A combat robot rests at the front on a skid under its weapon spindle, 829 mm ahead of the axle. If the skid breaks off, an upright on each side of the boom must catch the front. One of them also carries and cools a brake resistor.

Heights are from the arena floor.

- The boom's side walls reach from 63.5 to 108 mm. Each has four 6.6 mm holes at 89 mm, at ±11 and ±33 mm from a line 571 mm ahead of the axle.
- Without the skid, the spindle's end is 14 mm up and must stay off the floor.
- In normal driving the upright must pass over 6 mm floor edges.
- The resistor lies on the side toward the boom, 83 mm tall over its ears, with M6 screws at 168 and 237 mm. Each stop of the weapon releases about 2.5 kJ.
- Load: about 310 N, the front's share of the weight once it rests here, possibly on one upright.
- Two are needed a year.

Catching the front calls for a stiff post, and the resistor for a flat plate with some mass. Stock channel of 101.6 × 44.45 × 6.35 mm gives both. I saw 246 mm of it in 6061-T6 and set its back against the boom, flanges outward.

The lower end is 8 mm above the floor, clear of 6 mm edges. If the skid goes, the front corner lands 622 mm ahead of the axle. The spindle has then dropped 8 × 829 / 622 = 10.7 mm, and its end is still 3 mm up.

The upper end, at 254 mm, backs the whole resistor. The post weighs 0.75 kg, so even all 2.5 kJ would warm it by only 4 K.

Four countersunk M6 holes, sunk from the flanged side, fix it to the boom. Four M6 threads stand on the centre line; the outer two take the resistor. There are six further 6 mm holes.

CAD program (CadQuery, mm):

```python
"""Bracket, drawn lying on its back.

x runs up the post from its lower end, which is 8 mm above the floor; y runs along the boom from the middle of the post, and z points away from the boom.
"""

import cadquery as cq

CHANNEL_W, CHANNEL_H, WALL = 101.6, 44.45, 6.35
INSIDE_W = CHANNEL_W - 2 * WALL
CLEAR = {3: 3.4, 4: 4.5, 6: 6.6, 8: 9.0}
SINK_D = 13.44  # ISO 10642 M6
BRACKET_Z = 8
BRACKET_L = 246
BRACKET_HOLE_D = 6
BRACKET_HOLES = [(x, z) for z in (114, 25) for x in (-27, 0, 27)]
BRACKET_TAP_ZS = (168, 184, 221, 237)
FLANGE_BOLT_Z = 89
BRACKET_BOLTS = (-33, -11, 11, 33)


def channel(length):
    """The stock channel along x: back on z = 0, flanges up."""
    inside = (
        cq.Workplane("XY")
        .box(length, INSIDE_W, CHANNEL_H, centered=(False, True, False))
        .translate((0, 0, WALL))
    )
    return (
        cq.Workplane("XY")
        .box(length, CHANNEL_W, CHANNEL_H, centered=(False, True, False))
        .cut(inside)
    )


BRACKET_SINKS = [(FLANGE_BOLT_Z - BRACKET_Z, y) for y in BRACKET_BOLTS]
BRACKET_SPARES = [(z - BRACKET_Z, y) for y, z in BRACKET_HOLES]
BRACKET_TAPS = [(z - BRACKET_Z, 0) for z in BRACKET_TAP_ZS]

result = (
    channel(BRACKET_L)
    .copyWorkplane(cq.Workplane("XY", origin=(0, 0, WALL)))
    .pushPoints(BRACKET_SPARES)
    .hole(BRACKET_HOLE_D)
    .pushPoints(BRACKET_TAPS)
    .hole(6)
    .pushPoints(BRACKET_SINKS)
    .cskHole(CLEAR[6], SINK_D, 90)
)
```
